The scrubbing roller of an underwater robot needs a shaft that drives it, joins its two swinging arms and can be pulled out sideways for service.
- Sockets along it, all hexagonal: gear and bush in the arms, 12.3 mm across flats, 217 to 243 mm from the middle on each side; roller ends, 12.15 mm; side brushes, 12.05 mm, with their floors 259 mm from the middle.
- Each side brush is held by a central M5 x 12 screw, of which 8.3 mm enters the shaft.
- Torque up to 3.9 N m when a brush jams.
- The roller rests on the floor by weight alone: the shaft should add at least 3.5 N under water.
- Permanently in chlorinated water.
- 6,000 a year.

Hexagonal sockets all along suggest drawn hexagon bar, 12 mm across flats, used as it comes. It needs no keys or pins, and with one brush off it slides out through everything.

The bar is sawn to 518 mm, so its ends meet the brush floors. That is about 0.51 kg of steel, or 4.4 N under water. An aluminium bar would add only about 1 N and the brush would skate. Strength is no issue: 3.9 N m gives about 12 MPa in torsion. I take 316, since the bar stands in chlorides all the time and screws sit in its ends.

Each end is faced, chamfered by 1.5 mm so that it finds the sockets, and tapped M5. The thread is 12.5 mm deep in a 15 mm hole, so an 8.3 mm screw end never bottoms. A small countersink starts the screw. Both ends are alike, and the bar goes in either way round.

CAD program (CadQuery, mm):

```python
"""Roller axle. Drawn hexagon bar. It drives the roller, and its weight presses the brush on the floor."""

import math
import cadquery as cq

SIDES = (-1, 1)
TAP_D = 5
TAP_DRILL = 4.2
TAP_DEPTH = 12.5
HOLE_DEPTH = 15
SINK_D = 5.6
HEX = 12
HEX_END = 259
HEX_CHAMFER = 1.5


def slope(degrees):
    return math.tan(math.radians(degrees))


def turned(profile):
    """A solid of revolution about z from (radius, z) corners."""
    return cq.Workplane("XZ").polyline(profile).close().revolve(360, (0, 0, 0), (0, 1, 0))


def hexagon(flats, start, end):
    return cq.Workplane("XY", origin=(0, 0, start)).polygon(6, 2 * flats / math.sqrt(3)).extrude(end - start)


def tapped_hole(end, way):
    """The countersunk M5 hole in a shaft's end."""
    depths = [(0, 0), (SINK_D / 2, 0), (TAP_D / 2, (SINK_D - TAP_D) / 2), (TAP_D / 2, TAP_DEPTH), (TAP_DRILL / 2, TAP_DEPTH),
              (TAP_DRILL / 2, HOLE_DEPTH), (0, HOLE_DEPTH + TAP_DRILL / 2 * slope(31))]
    return turned([(r, end + way * z) for r, z in depths])


tip, corner = HEX / 2 - 0.5, HEX / 2 - 0.5 + HEX_CHAMFER
axle = hexagon(HEX, -HEX_END, HEX_END).intersect(
    turned([(0, -HEX_END), (tip, -HEX_END), (corner, HEX_CHAMFER - HEX_END), (corner, HEX_END - HEX_CHAMFER), (tip, HEX_END), (0, HEX_END)])
)
for s in SIDES:
    axle = axle.cut(tapped_hole(s * HEX_END, -s))

result = axle
```
